- A ball-roller frame tilts back when it catches a ball. This part ties its two side plates together at the top and pushes on the pads that stop it.
- Datum: the side plates' top edges, on the frame's mid-plane, above the tilt axis.
- Side plates: 5 thick, 77 apart inside; their tops end 1.3 behind the datum and may be tapped.
- Another frame member, 3 high, lies on the same edges and ends 6 ahead.
- Pads, fixed to the robot 8 to 13 up: a sponge in the middle with its free face 1.2 ahead; foam pads at 11.6 each side, faces 0.2 ahead; hard stops 6 wide at 25.8 each side, faces 5 behind.
- The sponge should be squeezed by 0.3 at rest.
- Worst load: 125 N forward from each hard stop.
- 16 needed yearly.

All the pads push on one flat rear face, which I place 0.9 ahead of the datum. That squeezes the sponge by 0.3 and leaves 0.7 before the foam pads touch.

The part is a 5 mm plate of 6061-T6, milled and anodised. Its foot, 6.2 high and 87 wide, covers both side plates. Above the foot it narrows to 77.4, so that the screw heads at 41 each side stay free. It ends 21.3 up. A recess 63 wide and 2 deep in the front takes off about 5 g.

The hard stops bend it sideways with 125 × 15.2 = 1,900 N mm. The foot alone would carry that at 74 MPa.

The fixing is tighter. Each M1.6 screw sits 2.5 behind the front edge, about which the plate tips: 125 × 10.5 / 2.5 = 525 N, or 413 MPa. These screws should be class 10.9, and the joint needs a test.

CAD program (FreeCAD, mm):

```python
"""Baffle. Its origin is on the mid-plane at the foot's lower front edge, 5.9 ahead of the datum; +y points to the rear, +z up."""

import FreeCAD as App
import Part
from FreeCAD import Vector


def both_sides(*points):
    return [(side * p[0], *p[1:]) for side in (1, -1) for p in points]


CLEAR = {1.6: 1.8, 2: 2.2, 2.5: 2.7, 3: 3.2, 4: 4.3, 6: 6.4}
SINK = 2.24  # ISO 10642 head, in screw diameters
CHEEK_X, CHEEK_T = 38.5, 5
CHEEK_OUT = CHEEK_X + CHEEK_T
TOP_SCREW_X = 41
BAFFLE_T = 5
BAFFLE_W = 77.4
BAFFLE_H = 21.3
BAFFLE_FOOT = 6.2
BAFFLE_RECESS, BAFFLE_HOLES, BAFFLE_HOLE_D = (63, 2), both_sides((27.75, 9.6), (27.75, 19)), 2
DOWN = Vector(0, 0, -1)
REAR = Vector(0, 1, 0)


def bore(d, depth, position, direction, lead_in=0):
    tool = Part.makeCylinder(d / 2, depth, position, direction)
    if lead_in:
        tool = tool.fuse(Part.makeCone(d / 2 + lead_in, d / 2, lead_in, position, direction))
    return tool


def countersunk(d, depth, position):
    return bore(CLEAR[d], depth, position, DOWN, (SINK * d - CLEAR[d]) / 2)


w, depth = BAFFLE_RECESS

foot = Part.makeBox(2 * CHEEK_OUT, BAFFLE_T, BAFFLE_FOOT, Vector(-CHEEK_OUT, 0, 0))
plate = Part.makeBox(BAFFLE_W, BAFFLE_T, BAFFLE_H, Vector(-BAFFLE_W / 2, 0, 0))
top_corners = [
    e for e in plate.Edges
    if abs(e.CenterOfMass.z - BAFFLE_H) < 1e-4 and abs(abs(e.CenterOfMass.x) - BAFFLE_W / 2) < 1e-4
]
plate = plate.makeFillet(2.5, top_corners)
part = foot.fuse(plate).removeSplitter()

recess = Part.makeBox(w, 2 * depth, BAFFLE_H, Vector(-w / 2, -depth, BAFFLE_FOOT))
rear_corners = [
    e for e in recess.Edges
    if abs(e.CenterOfMass.y - depth) < 1e-4 and abs(abs(e.CenterOfMass.x) - w / 2) < 1e-4
]
recess = recess.makeFillet(depth + 0.1, rear_corners)
part = part.cut(recess)

for x, z in BAFFLE_HOLES:
    part = part.cut(bore(BAFFLE_HOLE_D, BAFFLE_T, Vector(x, 0, z), REAR))
for point in both_sides((TOP_SCREW_X, BAFFLE_T / 2, BAFFLE_FOOT)):
    part = part.cut(countersunk(1.6, BAFFLE_FOOT, Vector(*point)))

result = part.removeSplitter()
Part.show(result)
```
